Design the plate that hangs a rack-and-pinion drive under the deck of a robot carriage. Datum: gearbox axis and the plate's upper face, x along the track.
- Deck above: 18.5 mm thick here, with a 150 mm square window on the axis and four 13.5 mm holes at (±96, ±50) for M10 screws from above. The plate slides under it to set the pinion into the rack, then is clamped.
- Gearbox: 120 mm square flange standing on the upper face inside the window; 110 mm spigot pointing down, 50 mm long; four M8 threads on a 130 mm circle, at 45° to x.
- Pinion guard of 2 mm sheet below: M6 at (±75, 0).
- Pinion force at peak: 4,020 N along x, 1,550 N sideways and 1,430 N up or down, 107 mm below the datum.
- One per machine, 150 a year.

The plate has to bridge the window, carry the gearbox and still slide. At 230 × 150 mm it overlaps the deck by 40 mm at each end of the window, which is where the four clamping screws are.

Those screws hold by friction. At 25 kN each, less the pinion's downward pull, and a coefficient of 0.12 they resist (4 × 25 − 1.4) × 0.12 = 11.8 kN, against √(4.02² + 1.55²) = 4.3 kN from the pinion. The threads are in this plate, so the screws are tightened from above while the pinion is being set. A thickness of 15 mm gives an M10 × 35 with its washer 14.5 mm of thread.

S235 plate is laser-cut and drilled. Only the 110 mm seat is milled, since it centres the gearbox. The 9 mm gearbox holes leave 5.5 mm of steel to that bore. The guard's two threads lie outside the bore, on the centre line.

CAD program (CadQuery, mm):

```python
"""Drive plate. The origin is on the gearbox axis in the lower face; the brief's datum, the upper face, is z = 15."""

import cadquery as cq

METRIC = {6: (1, 6.6, 10, 5), 8: (1.25, 9, 13, 6), 10: (1.5, 11, 16, 8)}
LEAD_IN = 0.5

DRIVE_PLATE_L = 230
DRIVE_PLATE_W = 150
DRIVE_PLATE_T = 15
TRACK_BOX_D = 110
SHIELD_HALF = 60
SHIELD_TAB = 28
DRIVE_PLATE_BOLTS = [(x, y) for x in (-96, 96) for y in (-50, 50)]
SHIELD_BOLTS = [(s * (SHIELD_HALF + SHIELD_TAB / 2 + 1), 0) for s in (-1, 1)]

plate = (
    cq.Workplane("XY")
    .box(DRIVE_PLATE_L, DRIVE_PLATE_W, DRIVE_PLATE_T, centered=(True, True, False))
    .edges("|Z")
    .fillet(10)
)

# A bored seat with its lead-in
plate = (
    plate.faces(">Z")
    .workplane(origin=(0, 0, DRIVE_PLATE_T))
    .hole(TRACK_BOX_D)
    .faces(">Z")
    .edges("%CIRCLE")
    .edges(cq.selectors.RadiusNthSelector(-1))
    .chamfer(LEAD_IN)
)

# Threads at the major diameter
plate = (
    plate.faces(">Z")
    .workplane(origin=(0, 0, DRIVE_PLATE_T))
    .pushPoints(DRIVE_PLATE_BOLTS)
    .hole(10)
    .faces(">Z")
    .workplane(origin=(0, 0, DRIVE_PLATE_T))
    .pushPoints(SHIELD_BOLTS)
    .hole(6)
)

# Clearance holes
plate = (
    plate.faces(">Z")
    .workplane(origin=(0, 0, DRIVE_PLATE_T))
    .polarArray(130 / 2, 45, 360, 4)
    .hole(METRIC[8][1])
)

result = plate
```
